At the bottom of a levitated shaft turning at 33,000 rpm, a nut must hold the thrust disc against its shoulder and also give an inductive sensor something to read. Taking the disc's underside as zero, the shaft's M8 x 1 thread reaches 8.5 mm below it. The sensor's face lies 14.8 mm below and wants a flat steel target 0.8 mm away, plus two pulses a turn for speed. The nut runs inside a 23 mm bore, in dry nitrogen. The disc pulls with up to 170 N either way, and 300 nuts are needed yearly.

One turned piece does three jobs: clamp, axial target and speed marker. It is 42CrMo4, which is strong and magnetic enough for an inductive sensor, and nickel-plated. The sensor's position fixes the height at 14 mm, which leaves its 0.8 mm gap. At 20 mm outside it clears the bore by 1.5 mm all round.

The thread is blind, so that the lower face is an unbroken target. It is 10 mm deep for 8.5 mm of shaft, so the nut reaches the disc before the shaft reaches bottom. Running up and braking twist the nut both ways, so it goes on with thread lock. A flat-bottomed drill stops at 11.5 mm and leaves a 2.5 mm floor; an ordinary point would reach 2.1 mm deeper and leave only 0.4 mm. Two opposite flats, 17 mm apart over the lower 7 mm, take a spanner and make two pulses a turn: 1,100 a second at full speed. Being opposite, they keep the nut in balance.

The model, in CadQuery:

```python
"""Target nut. Clamps the disc; its lower face is the axial target, and its flats give the speed pulses.

z = 0 is that lower face; the disc's underside, the brief's zero, is at z = NUT_H.
"""

import cadquery as cq

EDGE = 0.5

NUT_H = 14
STOP_R = 10
NUT_M, NUT_PITCH, NUT_TAP, NUT_DRILL, NUT_FLATS = 8, 1, 10, 11.5, 17

body = (
    cq.Workplane("XY")
    .circle(STOP_R)
    .extrude(NUT_H)
    .faces("<Z or >Z")
    .edges()
    .chamfer(EDGE)
)

bored = (
    body.faces(">Z")
    .workplane()
    .hole(NUT_M, NUT_TAP)
    .faces(">Z")
    .workplane()
    .hole(NUT_M - NUT_PITCH, NUT_DRILL)
)

flats = (
    cq.Workplane("XY")
    .pushPoints([(NUT_FLATS / 2 + 2, 0), (-NUT_FLATS / 2 - 2, 0)])
    .rect(4, 2 * STOP_R)
    .extrude(NUT_H / 2)
)

result = bored.cut(flats)
```
